A motor whose black anodised side can reach about 110 °C needs a permanent warning sign there. The flat strip available is 18.7 mm wide between two shallow grooves that run along the 72 mm shell. The sign has to be recognised as a warning by its outline and colour, stay on in water jets and oily hands, and be put on by hand in one move. One is used per motor, 30,000 a year.

People know a yellow triangle as a warning before they read it, so the label is an equilateral triangle in yellow, which stands out on the black shell. A blank one would warn, but not say of what, and metal at 110 °C burns a hand at a touch. So the yellow film is printed, before it is cut, with a black border about 0.9 mm wide and, inside it, the black hot-surface symbol of ISO 7010 W017, in a two-part screen ink that withstands oil and 110 °C. The border runs out to the cut edge and leaves a yellow field about 11 mm a side, which still shows as a triangle on the shell.

It is cut from self-adhesive polyester film on a steel-rule die. PET keeps its shape at 110 °C and resists oil and water, where paper would not. At 0.1 mm thick the film lies flat and offers little edge to catch.

The triangle's side is 14.5 mm before rounding, which makes it about 12 mm high. On the 18.7 mm strip that leaves over 6 mm in all for hand placement, so no edge has to bridge a groove, where it would lift. The corners are rounded by 0.5 mm, since sharp points peel first.

The part in build123d (millimetres):

```python
"""Warning label."""

import math
from build123d import *

LABEL_T = 0.1
WARNING_SIDE = 14.5


def tan(degrees):
    return math.tan(math.radians(degrees))


def outline(corners, plane=Plane.XY):
    """A face through corners (x, y, radius)."""
    with BuildSketch() as sketch:
        Polygon(*[c[:2] for c in corners], align=None)
        for x, y, radius in corners:
            if radius:
                fillet(sketch.vertices().sort_by_distance((x, y, 0))[0], radius)
    face = sketch.sketch.face()
    return plane * (face if face.normal_at().Z > 0 else -face)


WARNING = [(WARNING_SIDE / 2, 0, 0.5), (0, WARNING_SIDE / 2 * tan(60), 0.5), (-WARNING_SIDE / 2, 0, 0.5)]

# the film is printed before it is cut: a black border 0.9 wide, and in it the hot-surface symbol, ISO 7010 W017
with BuildPart() as label:
    extrude(outline(WARNING), LABEL_T)

result = label.part
```
